This hub carries a track sprocket on a 30 mm shaft and passes 117 Nm, 200 at peak, through a key 8 mm wide that stands 3 mm proud. Measured outwards from the bearing's inner ring (40 mm outside diameter), against which the hub is clamped: a lip seal for a 40 mm running surface lies from 1 to 8 mm, where the fixed housing ends; the key lies from 8 to 48; the sprocket's inner face is at 21.5; and the shaft ends at 55, with a 44 mm washer and end bolt beyond it. The sprocket is 15 mm thick with a 50.3 mm bore and six M8 screws on a 68 mm circle. It runs in mud and wet, and 300 are needed a year.

Everything here is concentric, so the hub is turned from C45, with the bore and seal surface cut in one holding so that the seal runs true. The keyway is broached through.

The inner 10 mm is a 40 mm boss for the seal. An 88 mm flange follows, 2 mm clear of the housing and 11.5 mm thick, tapped for the six screws. A 50 mm spigot centres the sprocket and runs on to 56 mm. It ends 1 mm beyond the shaft, so the washer clamps the hub and not the shaft's end.

At 200 Nm the key's side carries 200 / 0.015 = 13.3 kN. Its straight part is 32 mm long and bears 3 mm deep, which gives 139 MPa. The thin spot is the seal boss, where the keyway's corners, at a radius of 18.7 mm, leave 1.3 mm of wall, and only 0.3 mm at the chamfered end face; the key itself begins only where the seal ends.

CAD program (OpenSCAD, mm):

```openscad
// Sprocket hub.

$fn = 192;

THICK_PLATE = 15;
LEAD_IN = 0.5;
WIDTH = 720;
TRACK_W = 150;
TRACK_X = (WIDTH - TRACK_W) / 2;
HULL_W = 400;
HULL_X = HULL_W / 2;
DRIVE_BEARING = [30, 40, 62, 16];  // 6206
BEARING_IN = 4;
BEARING_SPAN = 20;
KEY_W = 8;
KEY_SLOT = 3.3;
HUB_L = 56;
HUB_BOSS_L = 10;
HUB_FLANGE_D = 88;
HUB_PILOT_D = 50;
HUB_PCD = 68;
HUB_SCREWS = 6;
HUB_Z = BEARING_IN + 2 * DRIVE_BEARING[3] + BEARING_SPAN;
HUB_SEAT = TRACK_X - THICK_PLATE / 2 - HULL_X - HUB_Z;

boss = DRIVE_BEARING[1] / 2;
flange = HUB_FLANGE_D / 2;
pilot = HUB_PILOT_D / 2;
bore = DRIVE_BEARING[0] / 2;
eps = 0.01;

// The half section (radius, z) of the hub.
module half_section() {
    polygon([
        // outside
        [boss - 1, 0],
        [boss, 1],
        [boss, HUB_BOSS_L],
        [flange - LEAD_IN, HUB_BOSS_L],
        [flange, HUB_BOSS_L + LEAD_IN],
        [flange, HUB_SEAT - LEAD_IN],
        [flange - LEAD_IN, HUB_SEAT],
        [pilot, HUB_SEAT],
        [pilot, HUB_L - 1],
        [pilot - 1, HUB_L],
        // bore, chamfered at both ends
        [bore + LEAD_IN, HUB_L],
        [bore, HUB_L - LEAD_IN],
        [bore, LEAD_IN],
        [bore + LEAD_IN, 0]
    ]);
}

module hub() {
    difference() {
        rotate_extrude() half_section();

        // keyway
        translate([0, -KEY_W / 2, -eps])
            cube([bore + KEY_SLOT, KEY_W, HUB_L + 2 * eps]);

        for (i = [0 : HUB_SCREWS - 1])
            rotate([0, 0, (2 * i + 1) * 180 / HUB_SCREWS])
                translate([HUB_PCD / 2, 0, -eps])
                    cylinder(h = HUB_L + 2 * eps, r = 8 / 2);  // M8
    }
}

hub();
```
